Inside a steam steriliser a loose perforated plate keeps the baskets above the boiling water. Three brackets, evenly spaced round the chamber, hold up this plate.

- Chamber: stainless shell, 400 mm bore. The brackets are welded to it.
- Plate: 370 mm across and 2 mm thick, with its underside 30 mm above the shell's lower edge. It may slide sideways until it meets the shell, and must not drop off.
- The weld at the shell's lower edge must stay open to inspection.
- A heater loop, 230 mm across, is later lowered past the brackets along the chamber's axis.
- Plate, baskets and load weigh 23.6 kg, or 232 N. Stood off centre, half of it may rest on one bracket.
- Steam at 134 °C, descaling, wiping by hand.
- 4,500 a year.

The plate can slide 200 - 185 = 15 mm to one side, and that decides how far the shelf reaches in. At 46 mm long it ends 153 mm from the chamber's axis. With the plate pushed fully away, about 17 mm still rests on it. The heater loop, 115 mm in radius, passes inside.

The bracket is an angle of 3 mm 304, 35 mm wide. If 116 N bears on the shelf's tip, 44.5 mm from the middle of the flange's sheet, the stress at the foot of the bend is 116 × 44.5 / 52.5 mm³ = 98 MPa, which hot 304 carries without yielding.

A flat tab would hang on the weld of a 3 mm edge. The flange turned down along the wall is 28 mm high, and the 22 mm below the bend can be welded, so the same load pulls the weld's upper end with only 116 × 46 / 22 = 243 N. It stops 2 mm above the shell's lower edge and leaves that weld in view.

The flat flange meets the round wall along its two sides, with a gap of 0.8 mm in the middle. The part is laser cut, folded once and tumbled, so its edges don't cut the hand that wipes the chamber.

CAD program (OpenSCAD, mm):

```openscad
// Shelf bracket. z = 0 is the shelf's top, 30 mm above the shell's lower edge;
// x = 0 is the flange's back, and the shelf points along -x to the chamber's axis.

$fn = 96;

BRACKET_W = 35;
BRACKET_T = 3;
BRACKET_L = 46;
BRACKET_H = 28;

bend_r = 1.5 * BRACKET_T;  // to the middle of the sheet
bend_c = -(bend_r + BRACKET_T / 2);

// Quarter arc about the bend's centre, from angle a0 to a1
function bend(r, a0, a1) = let (n = $fn / 4)
    [for (i = [0 : n])
        let (a = a0 + (a1 - a0) * i / n)
        [bend_c + r * cos(a), bend_c + r * sin(a)]];

module profile() {
    polygon(concat(
        [[-BRACKET_L, 0]],
        bend(bend_r + BRACKET_T / 2, 90, 0),
        [[0, -BRACKET_H], [-BRACKET_T, -BRACKET_H]],
        bend(bend_r - BRACKET_T / 2, 0, 90),
        [[-BRACKET_L, -BRACKET_T]]
    ));
}

rotate([90, 0, 0])
    linear_extrude(height = BRACKET_W, center = true)
        profile();
```
